The disc is the body of a rope drum on a leg exercise machine, and it also sets the leg lever's start angle. Everything is measured from the shaft's axis. The shaft is 36 mm across where the disc sits. A rolled rim, 30 mm wide and with an inner radius of 109.5 mm, surrounds the disc. An 11 mm pin on the lever locks into it at 81 mm radius, in 15 degree steps over 210 degrees. A fixed stop ring reaches out to 71 mm radius just beside one face. The lug that strikes this ring at rest has an 8 x 15 mm tenon, centred 56 mm below and 19 mm in front of the axis. The lever brings up to 200 N·m. Indoor use; 600 a year.

The disc must pass 200 N·m from one pin to the rim, where the rope pulls. At 81 mm that is 2.5 kN on the pin. I choose 8 mm S235 plate, where an 11 mm pin bears with about 28 MPa, and laser-cut it, because one cut gives the outline and all the holes.

Fifteen holes at 15 degrees cover the 210 degrees. Each is 12 mm wide along the circle, for 1 mm of play on the pin, and 15 mm long radially, so small errors in the pin's radius do not stop it entering. About 9 mm of plate remains between neighbours. The pin's inner side runs at 75.5 mm, clear of the stop ring.

The lug that takes the lever's return blows gets a slot, 8.3 x 15.3 mm, so its tenon and not only its weld resists them. The centre hole is 36.3 mm for the shaft. Shaft, rim and lug are welded on before coating.

CAD program (OpenSCAD, mm):

```openscad
// Drum disc.

$fn = 96;

HEAVY = 8;
TRIM = 3;
CUT_PLAY = 0.3;  // a laser-cut hole over what is welded in it
MAIN_SHOULDER = 36;
DRUM_D = 225;
DRUM_HOLE_R = 81;
DRUM_HOLES = 15;
DRUM_STEP = 15;
DISC_R = DRUM_D / 2 - TRIM;
INDEX_L = 15;
INDEX_W = 12;
STOP_R = 56;
STOP_RING = 30;
LUG_W = 15;
LEG_ANGLE = -79;

module slot(length, width) {
    hull()
        for (side = [-1, 1])
            translate([side * (length - width) / 2, 0])
                circle(d = width);
}

linear_extrude(height = HEAVY)
    difference() {
        circle(r = DISC_R, $fn = 360);
        circle(d = MAIN_SHOULDER + CUT_PLAY, $fn = 180);

        for (i = [0 : DRUM_HOLES - 1])
            rotate(LEG_ANGLE - i * DRUM_STEP)
                translate([DRUM_HOLE_R, 0])
                    slot(INDEX_L, INDEX_W);

        translate([-(STOP_RING + HEAVY) / 2, -STOP_R])
            square([HEAVY + CUT_PLAY, LUG_W + CUT_PLAY], center = true);
    }
```
